Nine times in each chiller, and so 18,000 times a year, propane leaving one condenser tube has to be turned back into the next one below it. The two copper tubes are 7 mm outside and 6.2 mm inside, lie 25 mm apart and end level with each other, 9.7 mm out from a steel end plate, and from their ends 32 mm are free up to the chiller's cover. This part joins them, must stay tight for years at up to 21 bar and about 60 °C, and has to hold three times that pressure.

The joint decides the shape. A tube that fits inside the two ends needs no flared sockets, so I take soft copper tube of 6 x 0.8 mm, which leaves 0.1 mm all round in the 6.2 mm bores for brazing alloy to creep into. It goes in by 7 mm, more than its own diameter, and stops 2.7 mm short of the end plate.

Each leg is straight for 11 mm. The 4 mm that stay outside keep the bend, where the tube turns slightly oval, away from the joint.

A half circle of 12.5 mm radius spans the 25 mm. That is about two diameters, an easy bend on a CNC bender. The piece stands 19.5 mm out from the tube ends and leaves 13 mm to the cover.

Bending thins the outer wall to about 0.8 x 12.5 / 15.5 = 0.65 mm. At 63 bar that gives 6.3 x 4.4 / (2 x 0.65) = 21 MPa, little for copper.

CAD program (OpenSCAD, mm):

```openscad
// Return bend. x = 0 is the middle of the chiller, so the condenser tubes end at x = -76; z = 0 lies midway between the two tubes.

$fn = 96;

eps = 0.01;

LINE_TUBE = [6, 0.8];  // diameter, wall
SOCKET = 7;
TUBE_PITCH = 25;
TUBE_END_X = -76;

INSIDE_TUBE_X = TUBE_END_X + SOCKET;

// A U in the condenser, between two neighbouring tubes.
module u_path(end, turn, d) {
    half = TUBE_PITCH / 2;
    for (z = [-half, half])
        translate([turn - eps, 0, z])
            rotate([0, 90, 0])
                cylinder(d = d, h = end - turn + eps);
    translate([turn, 0, 0])
        rotate([90, 0, 0])
            rotate([0, 0, 90])
                rotate_extrude(angle = 180)
                    translate([half, 0])
                        circle(d = d);
}

module return_bend(d, wall) {
    turn = TUBE_END_X - 4;
    difference() {
        u_path(INSIDE_TUBE_X, turn, d);
        u_path(INSIDE_TUBE_X + eps, turn, d - 2 * wall);
    }
}

return_bend(LINE_TUBE[0], LINE_TUBE[1]);
```
